- A removable lid closes an opening in a drone's thin upper skin, above the fuel tank's fittings. This part holds the lid flush and takes its screws.
- Datum: x along the aircraft, y from its centre line.
- Opening: x 112 to 322, 110 mm wide, corners R10.
- Skin: 1.2 mm thick plus 0.15 mm of glue. The lid is 1.35 mm thick, with 0.6 mm of gap all round.
- The skin's crown drops about 4 mm from the rear of the opening to its front, and under 3 mm from the middle to the sides.
- Two M4 screws, square to the skin, at x 119 and 315 on the centre line. They are undone often.
- Hoses rise through the opening and must stay reachable.
- Suction on the lid: about 35 N at 50 m/s.
- Petrol may drip on it. 120 a year.

A curved ring with two thick spots suits sintering in PA12: it needs no tool at this volume, and the nylon withstands petrol.

The ring reaches 10 mm under the surrounding skin for the bond, and 6 mm into the opening to support the lid. That leaves 198 x 98 mm for hands and hoses, less 6.5 mm at each screw. It is 2 mm thick and follows the skin's curve. Its upper face lies one skin and one glue line below the outer surface, so the lid sits flush.

A 2 mm ring can't hold a thread that is used often. At each screw a boss of 11 mm diameter goes down about 10 mm, with a 5 mm through hole for an 8 mm brass insert set in hot. The bosses stand square to the local skin, as the screws do. Each screw holds about 18 N against suction.

The model, in FreeCAD:

```python
"""Tank ledge."""

import math

import FreeCAD as App
import Part
from FreeCAD import Vector

DECK_WALL = 1.2
BOND = 0.15  # glue line between a skin and what it lies on
POD = [(-440, 58, -58, 8, 66), (-295, 92, -112, -5, 77), (-200, 104, -133, -16, 79), (-60, 114, -150, -30, 80), (100, 118, -156, -36, 78),
       (300, 118, -160, -41, 74), (560, 115, -166, -49, 68), (660, 111, -166, -53, 61), (755, 104, -164, -59, 48), (850, 91, -159, -68, 25),
       (900, 80, -156, -75, 8), (950, 66, -151, -84, -16), (1000, 46, -143, -97, -47), (1030, 27, -134, -108, -79), (1050, 7, -125, -118, -111)]
POD_FULLNESS = (2.4, 3)  # above and below the widest line; 2 is an ellipse
POD_DRAFT = 1.5
FIREWALL_X = -295
HATCH_X = 590
WING_Z = 27  # parting plane of wing and deck
LIDS = {"tank": ((112, 322), 110), "avionics": ((356, 532), 130)}  # openings in the deck: x and width
LID_R, LID_SCREW_INSET, LEDGE_IN, LEDGE_OUT, LEDGE_T, LEDGE_BOSS = 10, 7, 6, 10, 2, (11, 10)
ROOT_Y = 320
STRAKE = [(0, 860, -520, 40, 14), (93, 590, -283, 38, 14), (125, 510, -228, 37, 14), (180, 405, -178, 36, 13), (250, 303, -136, 35, 12),
          (ROOT_Y, 226, -102, 34, 11), (400, 146, -58, 34, 11)]
BLEND, BLEND_FRONT, BLEND_REAR = 27, 330, 170  # depth of the fillet between back and strakes, and the lengths over which it runs out


def fair(rows, x):
    """The row at x, on curves that pass through the rows and never overshoot them; straight beyond the ends."""
    k = min(max(sum(r[0] <= x for r in rows) - 1, 0), len(rows) - 2)
    h = rows[k + 1][0] - rows[k][0]
    t, out = (x - rows[k][0]) / h, []
    for i in range(1, len(rows[0])):
        before, rate, after = ((rows[j + 1][i] - rows[j][i]) / (rows[j + 1][0] - rows[j][0]) for j in (max(k - 1, 0), k, min(k + 1, len(rows) - 2)))
        p, q = (2 * a * rate / (a + rate) if a * rate > 0 else 0 for a in (before, after))
        bow = h * t * (1 - t) * ((p - rate) * (1 - t) - (q - rate) * t) if 0 < t < 1 else 0
        out.append(rows[k][i] + rate * h * t + bow)
    return out


def steps(first, last, count):
    return [first + (last - first) * k / count for k in range(count + 1)]


def middle(span):
    return (span[0] + span[1]) / 2


def size(span):
    return span[1] - span[0]


def curve(points):
    spline = Part.BSplineCurve()
    spline.interpolate(Points=points, Parameters=[float(k) for k in range(len(points))])
    return spline.toShape()


def slab(x, y, z, r):
    """A block between the given faces; r rounds its upright edges."""
    block = Part.makeBox(size(x), size(y), size(z), Vector(x[0], y[0], z[0]))
    return block.makeFillet(r, [e for e in block.Edges if e.BoundBox.ZLength > 1])


def about(width, centre=0):
    return centre - width / 2, centre + width / 2


def rod(seat, top, bottom, d):
    """A cylinder between two heights along the axis of a seat."""
    at, up = seat
    return Part.makeCylinder(d / 2, top - bottom, at + up * bottom, up)


def upper_shape(s):
    """The upper line of every aerofoil, 1 at its crest; s runs from 0 at the leading edge to 1."""
    return 1.5 * math.sqrt(3 * s) * (1 - s) if 0 < s < 1 else 0


def strake_height(x, y):
    """Height of the deck above the parting."""
    le, te, above, _ = fair(STRAKE, abs(y))
    s, edge = (le - x) / (le - te), DECK_WALL + BOND
    fade = math.sin(math.pi / 2 * max(min((HATCH_X - x) / BLEND_FRONT, (x - FIREWALL_X) / BLEND_REAR, 1), 0))
    half, _, mid, top = fair(POD, x)
    n, y, blend = POD_FULLNESS[0], abs(y) / (1 + 0.4 * fade ** 2), BLEND * math.sqrt(fade) + 4
    back = mid + (top - mid - math.tan(math.radians(POD_DRAFT)) * y) * max(1 - (y / half) ** n, 0) ** (1 / n) - WING_Z
    back = max(back, 0) if abs(back) > blend else (back + blend) ** 2 / (4 * blend)
    shelf = edge + fade * above * upper_shape(s)
    return shelf + back * (1 - shelf / (top - WING_Z))


def strake_inner(x, y, inset):
    """The same for a surface that lies inset inside."""
    z = strake_height(x, y)
    dx, dy = z - strake_height(x + 0.1, y), z - strake_height(x, abs(y) + 0.1)
    slope = math.hypot(dx, dy) or 1
    return min(strake_height(x + inset * math.sin(a) * dx / slope, abs(y) + inset * math.sin(a) * dy / slope) - inset * math.cos(a) for a in steps(0, math.pi / 2, 6))


def deck_top(x):
    return WING_Z + strake_height(x, 0)


def within_deck(span, half, inset):
    """All that lies more than inset under the deck's back."""
    sections = []
    for x in steps(*span, 6):
        arch = [Vector(x, y, WING_Z + strake_inner(x, y, inset)) for y in steps(-half, half, 12)]
        base = Part.makePolygon([arch[-1], Vector(x, half, 0), Vector(x, -half, 0), arch[0]])
        sections.append(Part.Wire([curve(arch)] + base.Edges))
    return Part.makeLoft(sections, True, False, False, 8)


def lid_opening(name, grow=0):
    span, width = LIDS[name]
    return slab(about(size(span) + 2 * grow, middle(span)), about(width + 2 * grow), (WING_Z, 120), LID_R + grow)


LID_T = DECK_WALL + BOND


def lid_layer(name, inset):
    span, width = LIDS[name]
    return within_deck(about(size(span) + 4 * LEDGE_OUT, middle(span)), width / 2 + LEDGE_OUT + 2, inset)


def lid_screws(name):
    """Seat and upward direction of each screw."""
    places = about(size(LIDS[name][0]) - 2 * LID_SCREW_INSET, middle(LIDS[name][0]))
    return [(Vector(x, 0, deck_top(x) + 0.05), Vector(deck_top(x) - deck_top(x + 1), 0, 1).normalize()) for x in places]


name = "tank"

d, depth = LEDGE_BOSS
seats = lid_screws(name)
piece = lid_opening(name, LEDGE_OUT)
piece = piece.cut(lid_opening(name, -LEDGE_IN)).cut(lid_layer(name, LID_T + LEDGE_T))
piece = piece.fuse([rod(seat, 1, -LID_T - depth, d) for seat in seats]).removeSplitter()
piece = piece.common(lid_layer(name, LID_T + 0.02))
piece = piece.cut([rod(seat, 1, -LID_T - depth - 1, 5) for seat in seats])

result = piece.removeSplitter()
Part.show(result)
```
